Round the cutter of an orchard mower's side arm rolls a guard disc that fends off tree trunks. This part joins the disc to its bearing, a sealed 6010 (50 × 80 × 16 mm) on the nose of the motor above. The disc is 2 mm steel with a 74 mm centre hole and six M5 screws on a 98 mm circle; its underside is the datum, level with the bearing's top face. A 59 mm circlip, 2 mm thick, lies directly under the bearing, and the spinning cutter starts 27 mm below the datum. A trunk met at full speed pushes sideways with about 4.5 kN, 12 mm below the bearing's middle. Wet grass surrounds it; 300 a year.

The disc's hole is 6 mm smaller than the bearing, so the disc itself can hold the outer ring down. The hub then needs only a ledge below: an 80 mm seat, 16 mm deep, ending in a 3 mm lip with a 72 mm bore. The lip clears the circlip by 6.5 mm all round. No second retaining ring is needed.

A flange of 114 mm diameter and 10 mm thickness takes the screws, tapped right through. A full-speed blow shared by six gives 750 N each in shear, about 53 MPa in an M5. It acts 20 mm below the disc, and that tilt adds about 610 N of pull to the most loaded screw. Below the flange the barrel narrows to 92 mm, leaving 6 mm of wall round the bearing. It ends 19 mm under the disc, 8 mm above the cutter.

Plain S235 serves. It is turned from a slice of hollow bar, which wastes little in the middle, then tapped, tumbled and zinc-plated.

The part in CadQuery (millimetres):

```python
"""Disc hub."""

import cadquery as cq

BEARING_GRIP = 0.025
DISC_PCD = 98
DISC_BEARING = (50, 80, 16)  # 6010

seat, width = (DISC_BEARING[1] - BEARING_GRIP) / 2, DISC_BEARING[2]
hub = (
    cq.Workplane("XZ")
    .polyline([
        (seat + 0.5, 0), (56.5, 0), (57, -0.5), (57, -10), (47, -10), (46, -11),
        (46, -width - 2), (45, -width - 3), (36, -width - 3), (36, -width),
        (seat, -width), (seat, -0.5),
    ])
    .close()
    .revolve(360, (0, 0, 0), (0, 1, 0))
)
disc_screws = cq.Workplane("XY").polarArray(DISC_PCD / 2, 0, 360, 6).circle(5 / 2).extrude(-10)  # M5

result = hub.cut(disc_screws)
```
